Design the piston for a double-acting cylinder with a 25 mm hard-anodised, greased bore. Use the rear stop, a flat pad 18 mm across, as zero with the rod retracted.

The piston touches the pad at zero, and a spacer bears on its front face at 8.1 mm. A 7.95 mm rod spigot comes through from the front. Its tubular end, bored 5 mm, can be spread to hold the piston for life, clear of the pad. An 8 x 1 mm O-ring seals the spigot. The main seal is 25 x 19 x 2.2 mm and works both ways.

Air enters through a 2 mm hole in the bore wall, centred 0.1 mm in front of the pad. From rest there, 0.5 MPa must move 130 N of load and friction. At the front stop the rod pulls on the piston with an estimated 2.9 kN. 20,000 a year.

If a flat rear face covered the pad, grease could seal it there and air would reach only the 236 mm² outside the pad, which gives 118 N, short of the 130 N needed. So only a boss touches, 17 mm across and 1.4 mm high. Outside its broken edge air reaches 280 mm², which gives 140 N against the 130 N needed. That margin is thin and should be tested.

Inside the boss, a pocket 13 mm wide and 1.2 mm deep keeps the rod's end off the pad. Its floor has a 90 degree countersink, 10.5 mm wide, for the spread tube. The seat has 36 mm² and takes the pull at 80 MPa, within reach of 6061-T6.

The seal groove is 2.6 mm wide with a 19 mm root, between lands about 2 mm wide. The lands are 24.85 mm across, 0.15 mm under the bore. A recess in the front face holds the O-ring against the spacer. Bore, lands and groove are turned in one chucking, so the seal runs true to the rod.

The part in CadQuery (millimetres):

```python
"""Piston."""

import math
import cadquery as cq

BORE = 25
PLAY = 0.05  # in reamed bores, off the shaft
EDGE = 0.3  # broken edges
LEAD_ANGLE = 30  # the ramps that seals pass
LEAD_SLOPE = math.tan(math.radians(LEAD_ANGLE))
SMALL_CORD = 1  # of the spigot's O-ring
SQUEEZE = 0.2  # share of an O-ring's cord
GLAND_WIDTH = 1.3  # for the small cord
GLAND_LEAD = 0.5  # opens wider than the O-ring that enters
PISTON_PLAY = 0.15  # its lands run greased in the hard-anodised bore
PISTON_D = BORE - PISTON_PLAY
PISTON_LENGTH = 8.1
PISTON_BOSS_D = 17
PISTON_BOSS = 1.4
PISTON_LAND = 2
PISTON_GROOVE_D = 19
PISTON_GROOVE_WIDTH = 2.6
RIVET_POCKET_D = 13
RIVET_POCKET = 1.2
RIVET_D = 10.5  # of the 90 degree countersink, and of the rod's end that is flared into it
RIVET_BEND_R = 1
SPIGOT_BORE = 8
RIVET_SINK = (RIVET_D - SPIGOT_BORE) / 2
SPIGOT_D = SPIGOT_BORE - PLAY
PISTON_GLAND_D = SPIGOT_D + 2 * SMALL_CORD * (1 - SQUEEZE)

# The boss is the rear stop; the room round it lets air reach the piston's face
boss = (
    cq.Workplane("XY")
    .circle(PISTON_BOSS_D / 2)
    .extrude(PISTON_BOSS)
    .faces("<Z").edges().chamfer(EDGE)
)
groove = (
    cq.Workplane("XY")
    .workplane(offset=PISTON_BOSS + PISTON_LAND)
    .circle(BORE / 2)
    .circle(PISTON_GROOVE_D / 2)
    .extrude(PISTON_GROOVE_WIDTH)
)
lead_in = (
    cq.Workplane("XZ")
    .polyline([
        (0, PISTON_LENGTH),
        (PISTON_GLAND_D / 2 + GLAND_LEAD * LEAD_SLOPE, PISTON_LENGTH),
        (PISTON_GLAND_D / 2, PISTON_LENGTH - GLAND_LEAD),
        (0, PISTON_LENGTH - GLAND_LEAD),
    ])
    .close()
    .revolve(360, (0, 0, 0), (0, 1, 0))
)

piston = (
    cq.Workplane("XY")
    .workplane(offset=PISTON_BOSS)
    .circle(PISTON_D / 2)
    .extrude(PISTON_LENGTH - PISTON_BOSS)
    .edges("%CIRCLE").chamfer(EDGE)
    .union(boss)
    .cut(groove)
)

# Pocket and countersink for the rod's flared end
piston = (
    piston
    .faces("<Z").workplane()
    .hole(RIVET_POCKET_D, RIVET_POCKET)
    .faces("<Z").workplane(offset=-RIVET_POCKET)
    .cskHole(SPIGOT_BORE, RIVET_D, 90)
    .edges(cq.selectors.NearestToPointSelector((0, 0, RIVET_POCKET + RIVET_SINK)))
    .fillet(RIVET_BEND_R)
)

# Gland for the spigot's O-ring
piston = (
    piston
    .faces(">Z").workplane()
    .hole(PISTON_GLAND_D, GLAND_WIDTH)
    .faces(cq.selectors.NearestToPointSelector((0, 0, PISTON_LENGTH - GLAND_WIDTH)))
    .edges(cq.selectors.RadiusNthSelector(0))
    .chamfer(EDGE)
    .cut(lead_in)
)

result = piston
```
